In a servo gearbox with a moulded nylon roof, two fixed steel gear pins need their upper ends held, and this part holds one of them; the roof must still lift off by hand for repair, so the pin has to slide out freely. Taking the top face of the gears as zero, the pin is 1.99 mm across and ends at 1.5 mm with a 0.3 mm chamfer, while the roof offers a blind seat 2.97 mm across from 0.25 to 1.6 mm; the gears need 0.1 mm of clearance above them and may rub on this part. The worst side load is about 110 N with the output stalled, and 60,000 pieces are needed a year.

The pin's end grips over only about 0.95 mm, so 110 N gives 110 / (2 x 0.95) = 58 MPa. Nylon would creep under that and let the gears drift apart. A brass bush takes it and passes it to the roof over its 3 mm outside, at about 30 MPa.

Free-cutting brass is turned from bar, knurled outside and reamed. The 3 mm body is pressed into the 2.97 mm seat, and the knurl keys it there. The bore is 2.00 mm, which leaves the pin 0.01 mm of play: close enough to hold the gear centres, loose enough to part by hand.

At 1.5 mm long, the bush stands 0.15 mm proud of its seat, so a rising gear meets brass and not the nylon. A 0.15 mm countersink at the mouth guides the pin in when the roof is lowered blind.

The part in FreeCAD (millimetres):

```python
"""Pin bush, drawn upside down: z = 0 is the end at the bottom of the blind seat, 1.6 mm above the gears, and +Z points down to them."""

import FreeCAD as App
import Part
from FreeCAD import Vector

PIN_D = 2
BORE_EDGE = 0.15
BUSH_D = 3
BUSH_H = 1.5
BUSH_EDGE = 0.15


def plain_pin(d, length, edge):
    pin = Part.makeCylinder(d / 2, length)
    return pin.makeChamfer(edge, [e for e in pin.Edges if isinstance(e.Curve, Part.Circle)])


bore = PIN_D

# Knurled outside
bush = plain_pin(BUSH_D, BUSH_H, BUSH_EDGE)
bush = bush.cut(Part.makeCylinder(bore / 2, BUSH_H))
bush = bush.cut(
    Part.makeCone(bore / 2, bore / 2 + BORE_EDGE, BORE_EDGE, Vector(0, 0, BUSH_H - BORE_EDGE))
)

result = bush
Part.show(result)
```
